Between a force sensor and the first joint of a robot leg sits the part wanted here; a robot has six, and one robot is built a year. The joint's axis is z, with 0 near its closed end; x is the direction of its tongue, and y is upright.

Requirements:
- Bolt to the sensor's hub at z = -9: three M4 on an 18 mm circle, the first on +x, an 8 mm pilot 1.5 high, and a 3 mm dowel at x = -10.
- Take the joint, slid in from +z: it ends at z = 0, with a boss round x = -19 that stands out to z = -3.5, and is 64 mm across up to z = 31, then 62 mm. Its tongue is 22 wide, with 4.2 mm fillets at its root, reaches x = 38 and has M3 threads in both flanks at x = 35, z = 38.5 and 57.5.
- Use four M3 screws with 5.5 mm heads in the housing at z = 45.5, at 130°, 165°, 195° and 230° from x, as keys.
- Lead a 3 mm loom along the tongue's side; its lid takes M2 at y = ±11, z = 2 and 22.
- Pass a cover opening 76 mm across, notched 33 wide out to x = 44.
- Carry 28 N m about z, and 160 N upright at z = 271.

The leg hangs far out: at z = 21 its 160 N bends the part with 160 × 0.25 = 40 N m, upright. Material therefore belongs at top and bottom.

I mill a cup from a block of 7075-T6. Its wall is only 1.5 mm thick round a 66 mm bore, which clears the joint by 1 mm. Two ribs, 12 mm wide and at least 3 mm thick, run along top and bottom. The 40 N m puts about 580 N into each, or 16 MPa. A window 57 mm wide opens the back.

On the tongue's side the wall grows into a rail 30 mm wide. A slot grips the tongue with 0.03 mm a side, and cross screws sit on 6.5 mm flat seats. Left sharp, the slot's two edges at the bore would cut 0.02 mm into the fillets at the tongue's root, so both have a 0.5 mm chamfer from z = 30.5 up. There the wall runs on to z = 62 and braces the cheeks; elsewhere it ends at 50. The four screw heads enter 5.6 mm holes and steady the housing opposite the tongue. A 6.5 mm groove in the rail takes the loom.

The model, in build123d:

```python
"""Hip cradle."""

import math
from typing import NamedTuple
from build123d import *

class Holes(NamedTuple):
    """A set of like holes: their mouths, the way they run into the piece, and their sizes."""
    spots: list
    way: tuple
    d: float
    depth: float
    thread: float = 0  # tapped so deep; d is then the thread's size
    seat: tuple = (0, 0)  # counterbore: diameter, depth
    sink: float = 0  # diameter of a 90 degree countersink
    blind: bool = False  # it ends in the drill's point


def polar(r, degrees, *z):
    return (r * math.cos(math.radians(degrees)), r * math.sin(math.radians(degrees)), *z)


def around(r, count, z, first=0):
    return [polar(r, first + k * 360 / count, z) for k in range(count)]


def both_sides(half, spots, *sizes, **more):
    """Holes that run in from y = half and y = -half, at these (x, z)."""
    return [Holes([(x, s * half, z) for x, z in spots], (0, -s, 0), *sizes, **more) for s in (1, -1)]


def radial(r, z, angles, *sizes, **more):
    return [Holes([polar(r, a, z)], polar(-1, a, 0), *sizes, **more) for a in angles]


NX = (-1, 0, 0)
PZ = (0, 0, 1)
NZ = (0, 0, -1)
PITCH = {2: 0.4, 2.5: 0.45, 3: 0.5, 4: 0.7, 6: 1}
PIN = 3  # ISO 2338 dowels, in reamed holes
CAP_END = 28
SPLIT = 50
GEAR_END = 62
MOUNT = 48  # z of the link's centre line on the tongue
TONGUE_HALF = 11
TONGUE_FILLET = 4.2
CHEEK_HALF = 15
CHEEK_PLAY = 0.03
CROSS_X, CROSS_STEP = 35, 9.5  # screws through a link's cheeks into the tongue
STEADY = (45.5, (130, 165, 195, 230))  # z and angles of the screws whose heads key J1 into its cradle
CRADLE_R, CRADLE_BORE, CRADLE_BASE, CRADLE_END = 34.5, 33, (-9, -4.5), SPLIT
CRADLE_WING = 20  # beyond this x the wall runs on, and braces the cheeks
RAIL_TOP = 39
CRADLE_RIB = (36, 6)
CRADLE_WINDOW = (57, 10, 32)
RAIL_WAY = (6.5, 34)
SLOT_EDGE = 0.5  # chamfer of the slot's edges at the bore, which clears the fillets at the tongue's root
RAIL_SPOTS = [(s * 11, z) for s in (-1, 1) for z in (2, 22)]
RAIL_TAPS = Holes([(RAIL_TOP, *p) for p in RAIL_SPOTS], NX, 2, 5.5, thread=4.3)
SPOT_FACE = (6.5, 1, 0.2)  # flat seats for the cross screws: diameter, start above the cheek, depth in it
CRADLE_CROSS = both_sides(CHEEK_HALF + SPOT_FACE[1], [(CROSS_X, MOUNT + s * CROSS_STEP) for s in (-1, 1)], 3.2, CHEEK_HALF + SPOT_FACE[1] - TONGUE_HALF,
                          seat=(SPOT_FACE[0], sum(SPOT_FACE[1:])))
STEADY_HOLES = radial(CRADLE_R, *STEADY, 5.6, 2.5)
CRADLE_HOLES = Holes(around(9, 3, CRADLE_BASE[1], 0), NZ, 4.2, CRADLE_BASE[1] - CRADLE_BASE[0])
CELL_KEY = Holes([(-10, 0, CRADLE_BASE[0])], NZ, PIN, 4.5)  # clocks the cradle on the hub
CELL_PILOT = (4, 1.5)


def chamfered(outline):
    """The corners of an outline, with its chamfers worked out."""
    points = []
    for before, (r, z, *c), after in zip(outline[-1:] + outline, outline, outline[1:] + outline[:1]):
        for other in (before, after) if c else ():
            far = math.dist((r, z), other[:2])
            points.append((r + (other[0] - r) * c[0] / far, z + (other[1] - z) * c[0] / far))
        if not c:
            points.append((r, z))
    return points


def outline_of(points, mode=Mode.ADD):
    """Adds a polygon to the sketch, whichever way round its points run."""
    area = sum(a[0] * b[1] - a[1] * b[0] for a, b in zip(points, points[1:] + points[:1]))
    Polygon(*(points if area > 0 else points[::-1]), align=None, mode=mode)


def turn(outline, mode=Mode.ADD):
    with BuildSketch(Plane.XZ) as half:
        outline_of(chamfered(outline))
    revolve(half.sketch, Axis.Z, mode=mode)


def ring(inner, outer, z0, z1, mode=Mode.ADD):
    turn([(inner, z0), (outer, z0), (outer, z1), (inner, z1)], mode)


def block(x, y, z, mode=Mode.ADD):
    """A box between these limits; a single number stands for plus and minus."""
    spans = [sorted(v) if isinstance(v, tuple) else (-v, v) for v in (x, y, z)]
    with Locations(tuple((a + b) / 2 for a, b in spans)):
        Box(*(b - a for a, b in spans), mode=mode)


def windows(spots, plane, start, end, radius, mode=Mode.SUBTRACT):
    """Rounded rectangles (u, v, length, height) between two offsets from the plane."""
    with BuildSketch(plane.offset(start)) as faces:
        for u, v, length, height in spots:
            with Locations((u, v)):
                RectangleRounded(length, height, radius)
    extrude(faces.sketch, end - start, dir=plane.z_dir, mode=mode)


def pegs(spots, way, d, length, mode=Mode.ADD):
    with Locations(*[Plane(spot, z_dir=way) for spot in spots]):
        Cylinder(d / 2, length, align=(Align.CENTER, Align.CENTER, Align.MIN), mode=mode)


def drill(*sets):
    for holes in sets:
        pegs(holes.spots, holes.way, holes.d - (PITCH[holes.d] if holes.thread else 0), holes.depth, Mode.SUBTRACT)
        for d, depth in ((holes.d, holes.thread), holes.seat):
            if depth:
                pegs(holes.spots, holes.way, d, depth, Mode.SUBTRACT)
        if holes.blind:
            with Locations(*[Plane(spot, z_dir=holes.way).offset(holes.depth) for spot in holes.spots]):
                Cone(holes.d / 2, 0, 0.3 * holes.d, align=(Align.CENTER, Align.CENTER, Align.MIN), mode=Mode.SUBTRACT)
        if holes.sink:
            with Locations(*[Plane(spot, z_dir=holes.way) for spot in holes.spots]):
                Cone(holes.sink / 2, 1, holes.sink / 2 - 1, align=(Align.CENTER, Align.CENTER, Align.MIN), mode=Mode.SUBTRACT)


width, low, high = CRADLE_WINDOW
half = TONGUE_HALF + CHEEK_PLAY
edge = math.sqrt(CRADLE_BORE ** 2 - half ** 2) + SLOT_EDGE  # x where the chamfers meet the slot's sides
with BuildPart() as cradle:
    with BuildSketch(Plane.XY.offset(CRADLE_BASE[0])) as section:
        Circle(CRADLE_R)
        Rectangle(RAIL_TOP, 2 * CHEEK_HALF, align=(Align.MIN, Align.CENTER))
        Rectangle(2 * CRADLE_RIB[1], 2 * CRADLE_RIB[0] + 8)
        fillet([v for v in section.vertices() if abs(math.hypot(v.X, v.Y) - CRADLE_R) < 0.01], TONGUE_FILLET)
        Rectangle(100, 2 * CRADLE_RIB[0], mode=Mode.INTERSECT)
    extrude(amount=GEAR_END - CRADLE_BASE[0])
    ring(0, CRADLE_BORE, CRADLE_BASE[1], GEAR_END, Mode.SUBTRACT)
    block((-40, CRADLE_WING), 40, (CRADLE_END, GEAR_END), Mode.SUBTRACT)
    windows([(0, CAP_END - 1 + 25, 2 * (TONGUE_HALF + CHEEK_PLAY), 50)], Plane.YZ, 20, RAIL_TOP, 3.2)
    with BuildSketch(Plane.XY.offset(CAP_END + 2.5)):  # both chamfers, from above the slot's round corners
        outline_of([(edge + 1, half - 1), (edge - 2, half + 2), (edge - 2, -half - 2), (edge + 1, 1 - half)])
    extrude(amount=GEAR_END - CAP_END, dir=PZ, mode=Mode.SUBTRACT)
    block((RAIL_WAY[1], RAIL_TOP), RAIL_WAY[0] / 2, (CRADLE_BASE[0], CAP_END), Mode.SUBTRACT)
    windows([(0, (low + high) / 2, width, high - low)], Plane.YZ, -40, -10, 3.2)
    ring(0, CELL_PILOT[0], *CRADLE_BASE, Mode.SUBTRACT)
    drill(CRADLE_HOLES, CELL_KEY._replace(way=PZ), RAIL_TAPS, *CRADLE_CROSS, *STEADY_HOLES)

result = cradle.part
```
